Screwed home by hand, this part locks the folding joint of a drone's arm and carries its bending. Measured along the arm from the joint's butt plane, the fixed half is 41.8 mm across up to 10 mm inboard and has an M44 x 1.5 outside thread from 10 to 20 mm, then a 44.4 mm land up to 28 mm, from which a greased O-ring stands out to 45 mm. The folding half is 41.8 mm across up to 16 mm outboard, and 38.5 mm beyond. Unscrewed, the part moves outboard by 44.5 mm in all and must then clear the joint. The motor lifts with 130 N, 382 mm outboard. It works in dust and spray, and 1,800 are made a year.

All its faces but the knurl's are round, so it is turned from 6061 tube, and knurled on the lathe. Thread and bores are cut in one chucking, which keeps them in line.

A 5 mm lip with a 38.8 mm bore hooks behind the folding half's step and slides on its barrel. From there a 42 mm bore covers both ends of the joint with 0.1 mm all round. The M44 x 1.5 thread follows, behind a 4 mm relief for the tool.

Outside, 48 mm leaves 1.8 mm of wall at that relief, the weakest loaded section. It sees 130 N × 0.392 m = 51 N m, or 18 MPa.

A smooth outside would give a wet glove no grip, so the sleeve might be left slack and work loose in flight. It therefore has a straight knurl of 1 mm pitch, whose grooves lie across the hand's turn. The knurl is cut from the outboard bevel to 5 mm inboard of the butt plane, where the wall is at least 3 mm; at 0.45 mm deep it leaves 2.55 mm, still more than at the relief.

Inboard of the thread a smooth 44.6 mm skirt rides on the O-ring and squeezes it. Its 15° mouth, 1.5 mm long, leads the ring in without cutting it, and the thread never reaches the ring. The part is 49 mm long, and slid back it starts 16.5 mm outboard of the butt plane, clear of the joint.

The part in build123d (millimetres):

```python
"""Lock sleeve. Screws over the fold (M44 x 1.5), pulls the butt faces together and carries the bending load. Only its smooth skirt meets the O-ring."""

import math
from build123d import *

LEAD_IN = 0.5
NOSE_L = 10
LOCK_THREAD = 44
LOCK_THREAD_L = 10
FLANGE_L = 16
SLEEVE_SKIRT, SLEEVE_MOUTH, MOUTH_ANGLE = 44.6, 1.5, 15  # the bore that rides over the ring, and its lead-in
SLEEVE_D, SLEEVE_LIP, SLEEVE_BORE, SLEEVE_NECK, SLEEVE_EDGE, SLEEVE_RELIEF = 48, 5, 42, 38.8, 2.5, (44.4, 4)
SLEEVE_START, THREAD_END, SLEEVE_END = -28, -NOSE_L - LOCK_THREAD_L, FLANGE_L + SLEEVE_LIP
KNURL_START, KNURL_GROOVES, KNURL_DEPTH = -5, 150, 0.45  # straight, 1 mm pitch, cut in from the outboard bevel


def tan(a):
    return math.tan(math.radians(a))


def spun(points, axis=Axis.Z):
    """A half section and the axis to revolve it about: (radius, z) about Z, or (x, radius) about X."""
    with BuildSketch(Plane.XZ if axis == Axis.Z else Plane.XY) as half:
        Polygon(*points, align=None)
    return half.sketch, axis


SLEEVE_OUTSIDE = [(SLEEVE_START, SLEEVE_D / 2 - LEAD_IN), (SLEEVE_START + LEAD_IN, SLEEVE_D / 2), (SLEEVE_END - 2 * SLEEVE_EDGE, SLEEVE_D / 2), (SLEEVE_END, SLEEVE_D / 2 - SLEEVE_EDGE)]
SKIRT_INSIDE = [(SLEEVE_START, SLEEVE_SKIRT / 2 + SLEEVE_MOUTH * tan(MOUTH_ANGLE)), (SLEEVE_START + SLEEVE_MOUTH, SLEEVE_SKIRT / 2), (THREAD_END - 0.3, SLEEVE_SKIRT / 2), (THREAD_END, LOCK_THREAD / 2)]

relief, width = SLEEVE_RELIEF
inside = [(SLEEVE_END, SLEEVE_NECK / 2), (FLANGE_L, SLEEVE_NECK / 2), (FLANGE_L, SLEEVE_BORE / 2), (-NOSE_L + width, SLEEVE_BORE / 2),
          (-NOSE_L + width, relief / 2), (-NOSE_L, relief / 2), (-NOSE_L, LOCK_THREAD / 2), *SKIRT_INSIDE[::-1]]
groove = KNURL_DEPTH * math.sqrt(2)  # side of a square that stands on its corner
with BuildSketch(Plane.YZ.offset(KNURL_START)) as knurl:
    with PolarLocations(SLEEVE_D / 2, KNURL_GROOVES, 180 / KNURL_GROOVES):
        Rectangle(groove, groove, rotation=45)
with BuildPart() as sleeve:
    revolve(*spun(SLEEVE_OUTSIDE + inside, Axis.X))
    extrude(knurl.sketch, SLEEVE_END - KNURL_START, mode=Mode.SUBTRACT)

result = sleeve.part
```
